A square air cylinder has to stand on the narrow bonnet of a gate valve, in line with the valve's stem, and the piece between them is wanted at 300 a year. Heights count from the bonnet's upper face and positions from the stem's axis: the bonnet is 75 mm wide, with M6 threads at ±16 mm along it and ±29 mm across; a 51.9 mm round flange stands 5 mm up from it, and a 37 mm bellows moves up and down above that. The barrel, 96 mm square, has its foot at 20 mm, an 82 mm bore there, and four M8 screws at ±38 mm each way that reach 12 mm below the foot; air pressure can lift it with 3.5 kN, in room air at no more than 60 °C.

The barrel's screws stand 38 mm from the axis and the bonnet ends at 37.5 mm, so they cannot go into the bonnet. This plate, 96 mm square and 20 mm thick, takes them in its own M8 threads and passes the load inward to four M6 screws. Each of those carries 3.5 kN/4 = 0.88 kN.

The M6 heads sit in 11 mm counterbores inside the circle of the barrel's bore, so the barrel covers them.

Two round steps put the barrel in line with the stem. Below, a 52 mm recess fits the round flange with 0.1 mm of play; it is 5.5 mm deep, so the plate rests on the bonnet and not on the flange. Above, an 81.9 mm spigot, 4 mm high, enters the barrel. The 42 mm bore leaves the bellows 2.5 mm all round.

It is milled from 6061-T6, tumbled and anodised.

The part in CadQuery (millimetres):

```python
"""Neck."""

import cadquery as cq

RUN = 0.05
CORNER_R = 2
BELLOWS_FLANGE_D = 52
BELLOWS_FLANGE_T = 5
BARREL_W = 96
NECK_T = 20
CAP_D = 82
TIE_AT = 38
TIE_D = 8
TIES = [(x, y) for x in (-TIE_AT, TIE_AT) for y in (-TIE_AT, TIE_AT)]
NECK_BORE, NECK_SPIGOT, NECK_SCREWS, NECK_SINK = 42, 4, [(x, y) for x in (-16, 16) for y in (-29, 29)], (11, 10)
NECK_STEP = BELLOWS_FLANGE_T + 0.5

neck = (
    cq.Workplane("XY")
    .box(BARREL_W, BARREL_W, NECK_T, centered=(True, True, False))
    .edges("|Z")
    .fillet(CORNER_R)
    # this spigot centres the barrel
    .faces(">Z")
    .workplane(origin=(0, 0, 0))
    .circle(CAP_D / 2 - RUN)
    .extrude(NECK_SPIGOT)
    # this step centres the neck on the bellows flange
    .faces("<Z")
    .workplane(origin=(0, 0, 0))
    .cboreHole(NECK_BORE, BELLOWS_FLANGE_D, NECK_STEP)
    .faces(">Z")
    .workplane(origin=(0, 0, 0))
    .pushPoints(NECK_SCREWS)
    .cboreHole(6.6, NECK_SINK[0], NECK_SINK[1] + NECK_SPIGOT)
    .faces(">Z")
    .workplane(origin=(0, 0, 0))
    .pushPoints(TIES)
    .hole(TIE_D)
)

result = neck
```
